A vacuum gripper has an upper plate on the robot and a lower plate with the cups; four supports keep them apart. Zero is where the robot's tool axis meets the upper plate's underside, and the lower plate begins 84 mm below. The supports stand at x = ±112, y = ±82, on plates that reach at least to x = ±140 and end at y = ±100. M8 screws come in from both sides: 15 mm of thread stands out of the upper plate, 18 mm out of the lower. Carton and head weigh 50 kg together; an emergency stop pushes sideways with as much as their weight, 500 N over the four. Each gram counts against payload. The air is dusty and sometimes damp. Up to 4,000 a year.

Weight counts and the load is small, so I choose 6061-T6 round bar, 20 mm across and 84 mm long. One post takes 125 N sideways. Held at both ends, it bends with 125 × 42 = 5,250 N mm, which is 7 MPa even where the M8 thread hollows it out.

The diameter comes from the ends. Inside its 0.5 mm chamfer, the end face leaves about 220 mm² round a 9 mm screw hole to stand on, which keeps the plates square to each other. The post also stays 8 mm inside the nearer plate edge.

Both ends are tapped M8, 20 mm deep. The longer screw reaches 18 mm in, so it can't run out of thread before it clamps. With equal ends the post can't be fitted the wrong way up.

The bar's outside is left as drawn. The lathe faces and chamfers the ends, and keeps all four equally long.

The part in build123d (millimetres):

```python
"""Post, drawn about its own axis: z = 0 is its end at the upper plate, and Z points down to the lower plate."""

import math
from functools import cache
from typing import NamedTuple
from build123d import *

class Round(NamedTuple):
    """A turned shape about Z from `start`: steps of (diameter, up to z), outside and inside, the chamfer on their edges, and the ramps (z, depth) that lead a seal's lip on."""
    start: float
    outside: tuple
    inside: tuple = ()
    lead: float = 0.5
    ramps: tuple = ()


RAMP = 20
PITCH = {3: 0.5, 4: 0.7, 5: 0.8, 6: 1, 8: 1.25, 10: 1.5, 12: 1.75, 16: 2, 20: 2.5}
POST = Round(0, ((20, 84),))


def up(z):
    return Pos(0, 0, z)


FLIP = Rot(180, 0, 0)


class Cut(NamedTuple):
    """A feature that is cut from the +z side of `place`, `depth` deep; it also clears what stands up to `above` over it."""
    kind: str
    place: Location
    d: float
    depth: float = 0
    above: float = 0
    lead: float = 0
    pitch: float = 0
    point: float = 140
    past: float = 2  # a drill goes so much deeper than the reamer


def tapped(place, d, depth, pitch=None, above=0):
    return Cut("tap", place, d, depth, above, pitch=pitch or PITCH[d])


def core_drill(cut):
    """Diameter and depth of the drill that goes ahead of a tap or reamer."""
    if cut.kind == "tap":
        return round((cut.d - cut.pitch) * 20) / 20, cut.depth + 2 * cut.pitch
    return (cut.d - 0.2, cut.depth + cut.past) if cut.kind == "ream" else (cut.d, cut.depth)


def drill_point(d, angle=140):
    return d / 2 / math.tan(math.radians(angle / 2))


def cutter(cut):
    r, top = cut.d / 2, cut.above
    side = [(r + cut.lead, top), (r + cut.lead, 0), (r, -cut.lead)] if cut.lead else [(r, top)]
    side.append((r, -cut.depth))
    floor = -cut.depth
    if cut.kind in ("drill", "tap", "ream"):
        d, deep = core_drill(cut)
        side += [(d / 2, -cut.depth), (d / 2, -deep)]
        floor = -deep - drill_point(d, cut.point)
    return cut.place * revolved([(0, top), *side, (0, floor)])


def machine(cuts):
    """Takes the features out of the piece that is being built: faces and bores first, then holes."""
    for kinds in (("flat", "face"), ("bore", "spot"), ("drill", "tap", "ream")):
        if tools := [cutter(cut) for cut in cuts if cut.kind in kinds]:
            add(tools, mode=Mode.SUBTRACT)


def revolved(profile):
    """The solid that a closed outline of (radius, z) sweeps about Z."""
    points = [(r, 0, z) for k, (r, z) in enumerate(profile) if (r, z) != profile[k - 1]]
    return Solid.revolve(Face(Wire.make_polygon(points)), 360, Axis.Z)


def stepped(shape, inside=False):
    """The outside or the inside of a turned shape as (radius, z), with its chamfers."""
    steps, points, z0 = shape.inside if inside else shape.outside, [], shape.start
    out = -1 if inside else 1
    for k, (d, z1) in enumerate(steps):
        before = steps[k - 1][0] if k else None
        after = steps[k + 1][0] if k + 1 < len(steps) else None if z1 == shape.outside[-1][1] else 0
        for z, other, inward in ((z0, before, 1), (z1, after, -1)):
            drop = shape.lead if other is None else min(shape.lead, out * (d - other) / 2, (z1 - z0) / 2)
            run = drop
            if drop > 0 and not inside and (ramp := dict(shape.ramps).get(z)):
                drop, run = ramp, ramp / math.tan(math.radians(RAMP))
            edge = [(d / 2 - out * drop, z), (d / 2, z + inward * run)] if drop > 0 else [(d / 2, z)]
            points += edge[::inward]
        z0 = z1
    return [p for k, p in enumerate(points) if k == 0 or p != points[k - 1]]


def turned(shape):
    """The half section of a turned shape, to be revolved about Z."""
    end, inside = shape.outside[-1][1], stepped(shape, True)
    if not inside:
        inside = [(0, shape.start), (0, end)]
    elif inside[-1][1] < end:
        inside += [(0, inside[-1][1]), (0, end)]
    return Face(Wire.make_polygon([(r, 0, z) for r, z in stepped(shape) + inside[::-1]]))


def turned_piece(shape, cuts=(), less=()):
    with BuildPart() as piece:
        revolve(turned(shape), Axis.Z)
        machine(cuts)
        if less:
            add(less, mode=Mode.SUBTRACT)
    return piece.part


def post_cuts():
    return [tapped(p, 8, 20) for p in (FLIP, up(POST.outside[0][1]))]


@cache
def make_post():
    return turned_piece(POST, post_cuts())


result = make_post()
```
